Background: a spray boom 2.2 m tall stands in front of a trolley's post, and needs bracing halfway up so that plants can't pull it over.

1. Bridge two vertical, parallel stainless clamp plates, one on the post and one on the boom. Both are 25 mm high and 4.8 mm thick, on one level centreline, with 156.7 mm between their facing sides.
2. The boom plate's nuts sit on the facing side, 17 mm to the left and right of the centreline, and are 11.5 mm across corners.
3. Worst load: 200 N sideways at the boom's top, when it snags. The top is 1021 mm above the plates' centreline, and the boom's foot is clamped 1019 mm below it, so 400 N comes on the boom at the plates' level. The boom's centre is 17.5 mm beyond its plate's facing side. The post's end is held rigidly; count on no other help from the boom.
4. Constant spray and crop chemicals.
5. Make 60 a year.

Nothing attaches between the plates, so a straight piece of bar will do: stainless 304 round, sawn to 156.7 mm and welded to a plate at each end. It matches the plates, and a solid bar has no inside to trap spray.

It works as a cantilever from the post: 400 N × 174 mm = 70 N m. A 15.9 mm bar has a section modulus of 393 mm³, so it sees 177 MPa, only 14% under the 205 MPa yield of 304. A 10 mm bar would see 710 MPa and bend at the first bad snag.

The diameter also has to fit its plates. It leaves 4.6 mm above and below on the 25 mm height for the weld, and 3.3 mm to the corners of the nuts beside it. The welds are pickled with paste, to take off the heat tint, which would rust under the spray.

CAD program (CadQuery, mm):

```python
"""Stay, drawn upright: z runs from the post's plate to the boom's. In use it lies level."""

import cadquery as cq

PLATE = 4.76
TUBE = 25.4
HALF = TUBE / 2
ROD = 15.875
POST_X = 684
POST = 38.1
BOOM_X = 882
CLAMP_FACE = BOOM_X - HALF - PLATE
POST_FACE = POST_X + POST / 2 + PLATE

length = CLAMP_FACE - POST_FACE

result = cq.Workplane("XY").circle(ROD / 2).extrude(length)
```
